Guide rollers hang under a vehicle's aluminium truck plate, each on one 6002 bearing (15 x 32 x 9 mm). Please design the piece that carries the bearing and sets its height.

Datum is the plate's underside, measuring downward. The bearing's upper face lies at 9 mm and its lower face at 18 mm. An M10 screw comes up through the middle into the plate; under the bearing a thick washer with a 20 mm face must clamp the inner ring, not your part. The inner ring's face ends at 20.4 mm diameter. A lid that turns with the roller has a 27 mm hole, between 6 and 9 mm down.

A knock can put half the loaded vehicle's weight, 500 N, sideways on one roller, 14 mm below the plate. It runs in a clean room. Eight per vehicle make 2400 a year.

Bearing seat and distance piece can be one turned part, so there is only one fit and one height to hold. I make it from 303 stainless bar and passivate it.

The collar is 20 mm across and 9 mm long. It bears on the inner ring alone, inside 20.4 mm, and leaves 3.5 mm to the turning lid. Below it a 15 mm journal fills the bearing's bore. The journal is 8.7 mm long, 0.3 mm less than the bearing, so the washer meets the ring first and clamps it against the collar.

The 10.2 mm bore guides the screw closely. A 500 N knock tilts the collar with 500 × 14 = 7 N m; its face on the plate, a ring 19.4 mm outside and 10.2 mm inside, begins to open when this passes the clamping force × 3.1 mm. So 2300 N of clamping keeps the joint shut, far less than an M10 screw gives. A 0.5 mm chamfer leads the journal into the bearing.

The part in FreeCAD (millimetres):

```python
"""Side roller spacer. z points up, and the plate's underside lies at z = 2."""

import FreeCAD as App
import Part
from FreeCAD import Vector

BASE_Z = (2, 14)
SIDE_BEARING_Z = -16
BALL_BEARINGS = {"6000": (10, 26, 8), "6002": (15, 32, 9), "6003": (17, 35, 10), "6004": (20, 42, 12), "6005": (25, 47, 12), "6203": (17, 40, 12), "6804": (20, 32, 7), "6900": (10, 22, 6)}


def turned(*profile):
    """Revolves corners (diameter, place along the z axis)."""
    points = [Vector(diameter / 2, 0, z) for diameter, z in profile]
    face = Part.Face(Part.makePolygon(points + points[:1]))
    return face.revolve(Vector(0, 0, 0), Vector(0, 0, 1), 360)


def make_side_roller_spacer():
    d, _, width = BALL_BEARINGS["6002"]
    end, shoulder = SIDE_BEARING_Z + 0.3, SIDE_BEARING_Z + width
    return turned(
        (10.2, end),
        (d - 2 * 0.5, end),
        (d, end + 0.5),
        (d, shoulder),
        (20 - 2 * 0.3, shoulder),
        (20, shoulder + 0.3),
        (20, BASE_Z[0] - 0.3),
        (20 - 2 * 0.3, BASE_Z[0]),
        (10.2, BASE_Z[0]),
    )


result = make_side_roller_spacer()
Part.show(result)
```
